A forked coupler lifts a robot's upper arm. One side of the fork is driven; on the other, this crank only guides it and turns an encoder's spindle.

Datum: the hub's axis, and the robot's centre plane. The hub is bolted against a spacer's face 51 mm from that plane. The spacer has a spigot of 20 mm, 5 mm long, and on a 36 mm circle five M6 screws and one 6 mm dowel, 60° apart; the dowel points at the pin. The pin's axis is 210 mm from the hub's. The pin is 15 mm thick, comes from the inner side and has a 90° cone head of 19 mm; a cap outside draws it tight. The coupler's bearing sits on it, its middle 57.5 mm from the centre plane, and the coupler's fork passes at 53 mm. As the arm leans right back, the coupler folds to 23° from the crank; seen from outside, with the pin to the right of the hub, it comes in from below. The web between the fork's sides then lies in the crank's plane, from 33 mm along the coupler on, its near face 10 mm beyond the coupler's centre line.

As the hub turns freely, the load runs along the line from hub to pin: up to 1 kN, either way. Make 150 a year.

A free hub passes on no torque, so the crank is a strut with an overhung pin. It is milled from 8 mm 7075 plate in two set-ups and anodised, with the close fits masked.

The overhang decides the thickness. The bearing's middle is 10.5 mm from the plate's, and beside the widest part of the pin's hole 21 mm of the 40 mm wide end is left: 1,000 × 10.5 / (21 × 8² / 6) = 47 N/mm², low for this alloy.

The 15 mm hole opens to 19 mm at the inner face in a 90° cone. The cap's screw pulls the pin's head into it, which takes out all play and leaves the head flush.

The hub is 84 mm across. A 20 mm bore centres it on the spigot, five clearance holes take the M6 screws, and the dowel is pressed into a hole of 5.98 mm, so the encoder's angle stays true. Between hub and pin the outline bows to one side, away from the folded coupler: a straight edge would run about 1 mm into the coupler's web, and this one passes it by about 8 mm.

The part in build123d (millimetres):

```python
"""Shoulder guide crank. The hub's axis is Z and the pin lies on +X; the inner face is on z = 0, 43 mm from the robot's centre plane, and -Z points outward."""

from math import acos, atan2, cos, degrees, dist, radians, sin
from build123d import *

CRANK2 = 210
OUTPUT_PILOT = 20
OUTPUT_PCD = 36
LINK_T = 8
PIN_CONE_D = 19
LINK_BEARING = (15, 28, 7)
UNDER = 0.02
LEAD_IN = 0.5
CLEARANCE = {3: 3.4, 4: 4.5, 5: 5.5, 6: 6.6, 8: 9}
UP, DOWN = (0, 0, 1), (0, 0, -1)
PLUS_X = (1, 0, 0)
PLUS_Y = (0, 1, 0)
HANG = (Align.CENTER, Align.CENTER, Align.MAX)


def polar(centre, r, angle):
    return (centre[0] + r * cos(radians(angle)), centre[1] + r * sin(radians(angle)))


def heading(a, b):
    return degrees(atan2(b[1] - a[1], b[0] - a[0]))


def circle_of(pcd, count, start=0):
    return [polar((0, 0), pcd / 2, start + 360 * k / count) for k in range(count)]


PIN_HOLE = LINK_BEARING[0]
OUTPUT_DOWEL, *OUTPUT_SCREWS = circle_of(OUTPUT_PCD, 6)


def contour(*discs):
    """The outline that wraps discs (x, y, r), taken anticlockwise. A negative r rounds an inside corner, 0 is a sharp one."""
    pairs = list(zip(discs, discs[1:] + discs[:1]))
    normals = [heading(a, b) - degrees(acos((a[2] - b[2]) / dist(a[:2], b[:2]))) for a, b in pairs]
    edges = []
    for k, (a, b) in enumerate(pairs):
        before, after = normals[k - 1], normals[k]
        sweep = (after - before) % 360 if a[2] > 0 else -((before - after) % 360)
        if a[2]:
            edges.append(Edge.make_three_point_arc(*[polar(a, a[2], t) for t in (before, before + sweep / 2, after)]))
        edges.append(Edge.make_line(polar(a, a[2], after), polar(b, b[2], after)))
    return Face(Wire(edges))


def polygon(*points):
    return Face(Wire.make_polygon(points))


def pad(face, low, high, on=Plane.XY, mode=Mode.ADD):
    return extrude(on.offset(low) * face, amount=high - low, dir=on.z_dir, mode=mode)


def turned(*profile, mode=Mode.ADD):
    """A revolve about Z of corners (diameter, z); a third number chamfers that corner."""
    corner, points = [Vector(p[0] / 2, 0, p[1]) for p in profile], []
    for k, p in enumerate(profile):
        ends = (corner[k - 1], corner[(k + 1) % len(corner)])
        points += [corner[k] + (e - corner[k]).normalized() * p[2] for e in ends] if len(p) > 2 else [corner[k]]
    return revolve(polygon(*points), Axis.Z, mode=mode)


def seats(level, spots, way=UP):
    """Places for holes and screws on a face that looks that way; spots are the two other coordinates, in x, y, z order."""
    k = [abs(c) for c in way].index(1)
    return [Plane((*spot[:k], level, *spot[k:]), x_dir=PLUS_Y if k == 0 else PLUS_X, z_dir=way).location for spot in spots]


def holes(places, d, depth):
    with Locations(*places):
        Cylinder(d / 2, depth, align=HANG, mode=Mode.SUBTRACT)


def stepped_holes(places, *profile):
    tool = turned((0, 0), *profile, (0, profile[-1][1]), mode=Mode.PRIVATE)
    with Locations(*places):
        add(tool, mode=Mode.SUBTRACT)


def bored(places, d, depth, lead_in=LEAD_IN):
    """A seat for a bearing, pilot or pin, with its lead-in."""
    stepped_holes(places, (d + 2 * lead_in, 0), (d, -lead_in), (d, -depth))


def crank(length, thick, *discs, pin_screws=()):
    with BuildPart() as plate:
        pad(contour(*discs), 0, thick)
        holes(seats(thick, [(0, 0)]), OUTPUT_PILOT, thick)
        holes(seats(thick, OUTPUT_SCREWS), CLEARANCE[6], thick)
        holes(seats(thick, [OUTPUT_DOWEL]), 6 - UNDER, thick)
        bored(seats(thick, [(length, 0)]) + seats(0, [(length, 0)], DOWN), PIN_HOLE, thick, 0.3)
        for x, y in pin_screws:
            holes(seats(thick, [(length + x, y)]), 4, thick)
    return plate.part


def make_shoulder_crank():
    """The driven side's crank, with its inner face on z = 0; the guide crank is its mirror image."""
    with BuildPart() as plate:
        add(crank(CRANK2, LINK_T, (0, 0, 42), (122, -38, 28), (CRANK2, 0, 20), (126, 21, -22)))
        bored(seats(0, [(CRANK2, 0)], DOWN), PIN_HOLE, LINK_T / 2, (PIN_CONE_D - PIN_HOLE) / 2)
    return plate.part


part = make_shoulder_crank()

with BuildPart() as other:
    add(mirror(part, Plane.XY, mode=Mode.PRIVATE))

result = other.part
```
